Two suction tubes rise on either side of a router spindle and have to become one hose connection above it.

- Tubes: aluminium, 100 outside with a 2 wall, upright, 260 between centres, tops level. Each has a 5.5 hole in its outer side, 12 below the top, for an M5 screw.
- Hose: 150 bore, pushed on from above, midway between the tubes.
- It rides on the spindle's slide, up and down 310 at 20 m/min, with the hose tugging at it.
- Wood chips and dust are drawn up through it all day.
- It must lift off with simple tools when a spindle is changed.
- 60 a year.

This is a hollow, branching shape with thin walls, wanted 60 times a year. Welding it from sheet takes hours, and an injection mould would never pay. Rotational moulding in PVC gives it in one piece from a cheap mould, with its three ends closed and then cut off.

Plain PVC is not safe here: it insulates, and the dust that rubs through charges it until it can spark and light the dust. So the fork is moulded in an antistatic PVC compound, and once fitted it must measure less than 100 megohm from the collar to the machine's earth. The two screws join it to the tubes, on bare metal, and the hose's wire is clamped under one of them. The tubes' designer is asked to keep the paint off a patch 15 across round each screw hole.

Each branch ends in a straight spigot 25 long and 94.6 across, which leaves 0.7 all round in the tube's 96 bore for the scatter of moulding and a turn of foam tape. The branches lean in at about 31° over a rise of 215 and meet in an upright collar, 150 across and 80 long, for the hose. The wall is 3.

A 7 mm hole in each spigot, 12 below the tube's top, takes an M5 rivet nut with a thin head, 0.5 high, which passes the 0.7 gap where an ordinary head of 1 would jam. So two screws release the fork.

The model, in FreeCAD:

```python
"""Duct fork, moulded in antistatic PVC: under 100 megohm from its collar to earth, through its two screws."""

import FreeCAD as App
import Part
from FreeCAD import Vector

UP = Vector(0, 0, 1)
RIGHT, LEFT = Vector(1, 0, 0), Vector(-1, 0, 0)
DUCT_X = 130
DUCT_LEG = (100, 2)
DUCT_MOUTH = 150
FORK_RISE = 215
FORK_COLLAR = 80
FORK_SPIGOT = 25
FORK_WALL = 3
FORK_SCREW_Z, RIVET_NUT = -12, (7, 8)  # the fork comes off for a change of spindle; the nuts' thin heads, 0.5 high, pass the play
FORK_PLAY = 0.7  # all round each moulded spigot; a turn of foam tape seals it


def holes(shape, d, points, way, depth):
    for p in points:
        shape = shape.cut(Part.makeCylinder(d / 2, depth, p, way))
    return shape


def fork_body(inset=0, beyond=0):
    """The duct fork as a solid: two leaning branches that meet in one mouth."""
    leg, mouth = DUCT_LEG[0] / 2 - DUCT_LEG[1] - FORK_PLAY - inset, DUCT_MOUTH / 2 - inset
    lean = inset / 6  # a leaning wall is wider in a level section
    sections = []
    for x, z, r in ((DUCT_X, -FORK_SPIGOT - beyond, leg), (DUCT_X, 0, leg - lean),
                    (0, FORK_RISE, mouth - lean), (0, FORK_RISE + FORK_COLLAR + beyond, mouth)):
        sections.append(Part.Wire([Part.makeCircle(r, Vector(x, 0, z), UP)]))
    branch = Part.makeLoft(sections, True, True)
    branch = branch.common(Part.makeBox(2 * DUCT_X, 2 * DUCT_MOUTH, 2 * (FORK_RISE + FORK_COLLAR),
                                        Vector(inset / 4, -DUCT_MOUTH, -DUCT_MOUTH)))
    parts = [branch.mirror(Vector(0, 0, 0), RIGHT)]
    if inset:  # blunts the ridge where the branches meet
        seam = [f for f in branch.Faces if abs(f.CenterOfMass.x - inset / 4) < 1e-3][0]
        parts.append(seam.extrude(LEFT * (inset / 2)))
    return branch.multiFuse(parts).removeSplitter()


piece = fork_body().cut(fork_body(FORK_WALL))
for side in (LEFT, RIGHT):
    piece = holes(piece, RIVET_NUT[0], [side * DUCT_X + UP * FORK_SCREW_Z], side, DUCT_LEG[0])

result = piece
Part.show(result)
```
